A height-adjustable mower cutter is sealed to the chassis by a rubber bellows. This piece clamps the bellows' upper flange. Datum: the chassis' flat underside on the cutter's axis; depths are measured down from it.
- Flange: rubber, 1.8 mm thick, outer radius 67, to be held at 1.5 mm. It has eight 5.8 mm holes.
- Chassis: eight holes for 2.9 × 9.5 mm thread-forming screws on a radius of 62.5, the first 22.5 degrees from the x axis. Each screw needs 6 mm of thread.
- Bellows folds: they move up and down inside a radius of 56.7.
- Recess in the chassis: radius 67.7 at the datum, widening by 5 degrees downward.
- Blade shield: rises to 23.5 mm below the datum.
- Load: the rubber's squeeze, and 5 N from the bellows.
- Wet clippings all season.
- One per mower, 30,000 a year.

Rubber seals only where it is squeezed evenly, so the ring must neither bow between screws nor crush the flange beside them.

The flat part runs from radius 57.2 to 67.5 and is 2.5 mm thick. The screws stand 48 mm apart. A rim 6 mm deep along the outer edge stiffens the ring between them, and points down into free space.

At each screw a round spacer, 5.6 mm across, stands 1.5 mm above the clamping face. It passes through the flange's hole and meets the chassis, so the rubber always ends at 1.5 mm however hard the screw is driven. A 0.5 mm counterbore under each head leaves 3.5 mm to pass, and 6 mm of the 9.5 mm screw in the chassis.

PP-GF30 creeps less than plain PP under a lasting load and isn't harmed by wet grass. The mould parts at the flat face and needs no slides.

The part in OpenSCAD (millimetres):

```openscad
// Bellows ring, as it lies in the mower. z points up from the underside of the flat part, which is 4 mm below the chassis' flat underside.

$fn = 96;

THIN = 2.5;  // covers and small mouldings
SMALL_CLEAR = 3.4;
SMALL_BOSS = 6.4;
SINK = 0.5;  // a counterbore that gives a small screw two diameters of thread
BELLOWS_PATTERN = [8, 22.5];  // count and first angle of its screws
BELLOWS_SCREWS = 62.5;
BELLOWS_FLANGE = 1.5;
BELLOWS_OUT = 55.5;
BELLOWS_WALL = 1.2;

r = BELLOWS_SCREWS + 5;
inner = BELLOWS_OUT + BELLOWS_WALL + 0.5;
eps = 0.01;

module at_screws() {
    for (i = [0 : BELLOWS_PATTERN[0] - 1])
        rotate([0, 0, BELLOWS_PATTERN[1] + i * 360 / BELLOWS_PATTERN[0]])
            translate([BELLOWS_SCREWS, 0, 0])
                children();
}

module ring() {
    rotate_extrude($fn = 360)
        polygon([
            [inner, 0],
            [r - 1.7, 0], [r - 1.6, -6], [r - 0.1, -6], [r, 0],  // the rim keeps it flat between the screws
            [r, THIN], [inner, THIN]
        ]);
}

difference() {
    union() {
        ring();
        at_screws() cylinder(r = 2.8, h = THIN + BELLOWS_FLANGE);
    }
    at_screws() {
        translate([0, 0, -eps])
            cylinder(d = SMALL_CLEAR, h = THIN + BELLOWS_FLANGE + 2 * eps);
        translate([0, 0, -eps])
            cylinder(d = SMALL_BOSS, h = SINK + eps);
    }
}
```
